Half of an extending table's top needs a panel under its glass. The half runs 700 mm from the joint and is 800 mm wide, with its end bowed by 57 mm. Glass and adhesive take 4.5 mm, and the finished face lies 22 mm above the panel's underside. Steel flanges, running from 6 to 406 mm from the joint, support it at y ±247 mm from the centreline, with screws 24, 146, 266 and 388 mm from the joint. Locating pins (8 mm) and sleeves (10 mm outside) sit in the joint edge at y ±50 and ±300, 9 mm up. Latches screw on 51 and 61 mm from the joint at y -334 and 312; catch plates 20 mm from it, 5.5 mm either side of y 334 and -312. Edge strips are glued below: along the sides from 17 to 55 mm inside the edge, as far as 580 mm from the joint, and beyond that one end piece that fills everything up to 17 mm inside the edge. The top should look slim. A person leans with 400 N, 50 mm inside the end or as far inside either corner. Make 3,000 a year, both halves alike.

The glass needs a flat bed and the edge must take lacquer, so the panel is MDF, faced to 17.5 mm to bring the glass to 22 mm.

Beyond the flanges 400 N acts with a lever of about 244 mm. Across the full width that is 98 N m, or 2.4 MPa. On a corner the load lies some 210 mm from the end of the nearer flange; borne by only 200 mm of the width, its 84 N m make about 8 MPa, against some 20 MPa that MDF bears.

A 30° bevel from below leaves a 7.5 mm upright edge, which makes the top look slim. A 3 mm recess locates the side strips and covers the whole underside beyond 580 mm for the end piece. The outer corners are rounded to 8 mm.

Pilots from below are 14.5 mm deep and stop 3 mm short of the bed. In the joint edge, the 8 mm pin bores lie to one side of the centreline and the 10 mm sleeve bores to the other. One part turned round therefore mates with itself. Routing is done from the underside; the edge is bored after spraying.

CAD program (OpenSCAD, mm):

```openscad
// Top board.

$fn = 96;
BOW_FN = 1440;  // facets of a full turn at the bow's large radius
eps = 0.01;

BOARD_T = 25;
FRAME_W = 600;
WELL_Y = FRAME_W / 2 - BOARD_T;  // inner face of a long rail
PILOT_D = 2.8;
SHORT_PILOT = 14.5;
HALF_L = 700;
TOP_W = 800;
BOW = 57;
TOP_CORNER_R = 8;
LEAF_T = 22;
GLASS_T = 4;
BED_T = 0.5;  // the adhesive bed under the glass
TOP_T = LEAF_T - GLASS_T - BED_T;  // faced down from 18, so that glass and leaf lie flush
// the bevel runs on across strips glued under the edge
BEVEL_H = 10;
BEVEL_ANGLE = 30;
STRIP_DROP = 15;
// the strips lie in a groove
STRIP_INSET = 55;
SIDE_STRIP_L = 580;
GROOVE_H = 3;
GROOVE_PLAY = 0.2;
BOW_R = (pow(TOP_W / 2, 2) + pow(BOW, 2)) / (2 * BOW);
PIN_YS = [50, 300];
PIN_Z = 9;
PIN_D = 8;
SLEEVE_D = 10;
PIN_DEPTH = 14;
PIN_BORE_DEPTH = PIN_DEPTH + 1;
CHANNEL_SINK = 4;
SLIDE_X = 6;
SLIDE_L = 400;
SLIDE_DEEP = 16;
FLANGE_SCREWS = [-182, -60, 60, 182];
FLANGE_SCREW_Y = 16;
BRACKET_X = SLIDE_X + SLIDE_L / 2;
BRACKET_Y = WELL_Y + CHANNEL_SINK - SLIDE_DEEP;
BAIL_REACH = 19.5;
LATCH_SCREWS = [[-43, 0], [-53, 0]];
CATCH_SCREWS = [[8, -5.5], [8, 5.5]];
LATCH_PILOT = 2;
LATCH_YS = [-334, 312];  // on a half, in two lanes between rail and edge strip, so that the shut halves' latches lie side by side
CATCH_X = 12;  // a catch plate's hook, from the joint
LATCH_DRAW = 0.5;  // the shut latch stretches its bail
LATCH_X = BAIL_REACH + LATCH_DRAW - CATCH_X;
SIDES = [1, -1];

HALF_PILOTS = [for (s = SIDES, x = FLANGE_SCREWS) [BRACKET_X + x, s * (BRACKET_Y - FLANGE_SCREW_Y)]];
HALF_LATCH_PILOTS = concat(
    [for (lane = LATCH_YS, p = LATCH_SCREWS) [LATCH_X - p[0], p[1] + lane]],
    [for (lane = LATCH_YS, p = CATCH_SCREWS) [CATCH_X + p[0], p[1] - lane]]
);

function bevel_inset(z) = (BEVEL_H - z) / tan(BEVEL_ANGLE);

function arc(centre, r, from, to, steps = 24) =
    [for (i = [0 : steps]) let (a = from + (to - from) * i / steps) centre + r * [cos(a), sin(a)]];

// Outline with a bowed end and rounded corners; the straight end lies at x = start.
module top_outline(inset = 0, start = 0) {
    y = TOP_W / 2 - inset;
    r = BOW_R - inset;
    bow_x = HALF_L - BOW_R;
    corner_y = y - TOP_CORNER_R;
    corner_a = asin(corner_y / (r - TOP_CORNER_R));  // where the bow meets the corner's arc
    corner_x = bow_x + (r - TOP_CORNER_R) * cos(corner_a);
    step = 360 / BOW_FN;
    n = floor(corner_a / step);

    polygon(concat(
        [[start, -y]],
        arc([corner_x, -corner_y], TOP_CORNER_R, -90, -corner_a),
        [for (i = [-n : n]) [bow_x + r * cos(i * step), r * sin(i * step)]],
        arc([corner_x, corner_y], TOP_CORNER_R, corner_a, 90),
        [[start, y]]
    ));
}

// All that the bevel leaves of a half: a cone at the bowed end, planes at the sides.
module inside_bevel() {
    low = bevel_inset(-STRIP_DROP);
    high = bevel_inset(TOP_T);
    intersection() {
        translate([HALF_L - BOW_R, 0, -STRIP_DROP])
            cylinder(h = STRIP_DROP + TOP_T, r1 = BOW_R - low, r2 = BOW_R - high, $fn = BOW_FN);
        rotate([90, 0, 90])
            linear_extrude(2 * HALF_L)
                polygon([
                    [low - TOP_W / 2, -STRIP_DROP],
                    [TOP_W / 2 - low, -STRIP_DROP],
                    [TOP_W / 2 - high, TOP_T],
                    [high - TOP_W / 2, TOP_T]
                ]);
    }
}

module groove() {
    translate([0, 0, -eps])
        linear_extrude(GROOVE_H + eps)
            difference() {
                top_outline(bevel_inset(0) - eps, -eps);
                square([2 * (SIDE_STRIP_L - GROOVE_PLAY), TOP_W - 2 * (STRIP_INSET + GROOVE_PLAY)], center = true);
            }
}

module pilots(points, d) {
    for (p = points)
        translate([p[0], p[1], -eps])
            cylinder(h = SHORT_PILOT + eps, d = d);
}

module pin_bores(side, d) {
    for (y = PIN_YS)
        translate([-eps, side * y, PIN_Z])
            rotate([0, 90, 0])
                cylinder(h = PIN_BORE_DEPTH + eps, d = d);
}

module board() {
    difference() {
        intersection() {
            linear_extrude(TOP_T) top_outline();
            inside_bevel();
        }

        groove();

        pilots(HALF_PILOTS, PILOT_D);
        pilots(HALF_LATCH_PILOTS, LATCH_PILOT);

        // pins to one side, sleeves to the other, so both halves are alike
        pin_bores(-1, PIN_D);
        pin_bores(1, SLEEVE_D);
    }
}

board();
```
